Each tooth of a servo motor's stator gets a coil that is wound beforehand. Design what carries and insulates it. Twelve go into a motor, 360,000 a year.

The steel tooth is 11 mm wide and 60 long along the shaft, with square corners. The bobbin slides on from outside and sits between the tooth's shoe at radius 39.5 and the yoke at 54. Neighbouring teeth are 30 degrees apart. The coil has 58 turns of 0.95 mm wire, wound with the bobbin turning on a spindle.

At one end a circuit board rests 10 mm beyond the stack. Two knurled pins, 1.5 x 11 mm, pass through it at 55.8 from the axis and 8.5 either side of the tooth's middle. The wire's ends are wrapped round them and soldered. Tape 0.2 thick is later folded round both lips on each side. Class F winding, 220 V.

Insulation comes first, so I make one closed spool: a split one would have a joint open to the tooth. Glass-filled PBT, V0 grade, is moulded along the tooth, with two slides for the winding channel and one for the pins' holes.

Beside the tooth the core's wall is 0.9 mm, and draft thins it to 0.77 at the yoke. That leaves a channel of about 68 mm² beside the tooth, and 58 turns of bare wire fill 58 x 0.95² = 52 of it; enamel needs part of the rest.

The passage is 11.1 wide and 60.95 long at its narrower end. The extra length lets its 0.45 mm corner radii clear the tooth's square corners. The inner mouth is rounded by 1.35, which leads the tooth in.

The outer lip rises 10 mm over the stack and carries the board; the inner one rises 6. Two posts hold the pins 4.8 deep, and notches lead the wire to them. Rebates in the outer lip take the tape, so it stays clear of the yoke.

The model, in CadQuery:

```python
"""Bobbin. One closed spool, so no joint lies open to the tooth. X points outward along the tooth from the motor's axis, +Z from the stack's middle to the circuit board."""

from math import radians, tan
import cadquery as cq

draft = 1
lead_in = 0.5
sheet_t, sheets = 0.5, 120
stack_len = sheet_t * sheets
teeth = 12
tooth_w = 11
shoe_back = 39.5
yoke_flat = 54
bobbin_wall, bobbin_back, bobbin_cap, bobbin_draft = 0.9, 1.2, 1.5, 0.5
bobbin_play, bobbin_end_play = 0.05, 0.25
bobbin_r = bobbin_wall / 2  # inside corners; the wire's own radius clears it
bobbin_mouth = bobbin_r + bobbin_wall
bobbin_lips, lip_r = (6, 10), 2  # inner and outer lip over the stack
coil_gap = 0.5
liner_t = 0.2
liner_play = 0.05
liner_lap = 2.6
terminal_at = (55.8, 8.5)
terminal_sunk = 4.8
terminal_post_w = 4
terminal_post_h = 6.5
terminal_seat = 1.4
wire_notch = 1.6


def lean(height, angle=draft):
    return height * tan(radians(angle))


terminals = [(terminal_at[0], side * terminal_at[1]) for side in (-1, 1)]
half_slot = 180 / teeth
bobbin_in, bobbin_out = shoe_back + bobbin_play, yoke_flat - bobbin_play
coil_in, coil_out = bobbin_in + bobbin_wall, bobbin_out - bobbin_back
bobbin_core, core_len = tooth_w / 2 + bobbin_play + bobbin_wall, stack_len + 2 * bobbin_cap
rebate_x = bobbin_out - liner_t - liner_play
post_top, ring_seat = stack_len / 2 + terminal_post_h, stack_len / 2 + bobbin_lips[1]


def slot_half(x, gap=coil_gap):
    """Half the width that a tooth's winding may take at that distance from the axis."""
    return x * tan(radians(half_slot)) - gap


def tooth_passage():
    """Its ends stand back, so that its round corners leave the tooth's square ones their end play."""
    profile = (
        cq.Sketch()
        .rect(tooth_w + 2 * bobbin_play, stack_len + 2 * bobbin_end_play + bobbin_r)
        .vertices()
        .fillet(bobbin_r)
    )
    return (
        cq.Workplane("YZ", origin=(bobbin_in, 0, 0))
        .placeSketch(profile)
        .extrude(bobbin_out - bobbin_in, taper=-bobbin_draft)
    )


def bobbin_spool():
    """Core and lips. Both lips thin toward their edges, for the side slides."""
    inner_edge, outer_half = coil_in - lean(slot_half(coil_in), bobbin_draft), slot_half(coil_out)
    inner = [(bobbin_in, slot_half(bobbin_in)), (inner_edge, slot_half(inner_edge)), (coil_in, 0)]
    outer = [(bobbin_out, outer_half), (coil_out + lean(outer_half, bobbin_draft), outer_half), (coil_out, 0)]
    spool = (
        cq.Workplane(origin=(bobbin_in, 0, 0))
        .box(bobbin_out - bobbin_in, 2 * bobbin_core, core_len, centered=(False, True, True))
        .edges("|X")
        .fillet(bobbin_cap)
    )
    for corners, height in zip((inner, outer), bobbin_lips):
        lip_top = stack_len / 2 + height
        lip = (
            cq.Workplane(origin=(0, 0, -lip_top))
            .polyline(corners + [(x, -y) for x, y in corners[1::-1]])
            .close()
            .extrude(2 * lip_top)
            .edges("#Z")
            .filter(lambda edge: edge.Length() < bobbin_back)
            .fillet(lip_r)
        )
        # Where the lip meets the core
        root_x, root_y, root_z = corners[2][0], bobbin_core + bobbin_r, core_len / 2 + bobbin_r
        root = cq.selectors.BoxSelector(
            (root_x - bobbin_r / 2, -root_y, -root_z), (root_x + bobbin_r / 2, root_y, root_z)
        )
        spool = spool.union(lip).edges(root).fillet(bobbin_r)
    return spool


bobbin = bobbin_spool()

# Rebates for the liners
rebates = (
    cq.Workplane()
    .pushPoints([(bobbin_out, side * slot_half(coil_out)) for side in (1, -1)])
    .box(2 * (bobbin_out - rebate_x), 2 * (liner_lap + liner_play), 2 * ring_seat)
)
bobbin = bobbin.cut(rebates)

# Posts for the terminal pins, and a notch through which each end of the wire reaches its pin
foot = stack_len / 2 + bobbin_end_play
post_profiles = (
    cq.Sketch()
    .push([(y, (foot + post_top) / 2) for _, y in terminals])
    .rect(terminal_post_w, post_top - foot)
    .reset()
    .vertices()
    .fillet(lead_in)
)
posts = (
    cq.Workplane("YZ", origin=(bobbin_out, 0, 0))
    .placeSketch(post_profiles)
    .extrude(2 * (terminal_at[0] - bobbin_out), taper=bobbin_draft)
)
seats = (
    cq.Workplane(origin=(0, 0, post_top))
    .pushPoints(terminals)
    .circle(terminal_seat / 2)
    .extrude(-terminal_sunk)
)
notches = (
    cq.Workplane(origin=(0, 0, post_top))
    .pushPoints([(bobbin_out, y) for _, y in terminals])
    .rect(3 * bobbin_back, wire_notch)
    .extrude(bobbin_lips[1])
)
bobbin = bobbin.union(posts).cut(seats).cut(notches)

# The passage's round mouth keeps the wall even, and leads the tooth in
bobbin = bobbin.cut(tooth_passage())
mouth = bobbin.faces("<X").val().innerWires()[0]
bobbin = bobbin.newObject(mouth.Edges()).fillet(bobbin_mouth)

result = bobbin
```
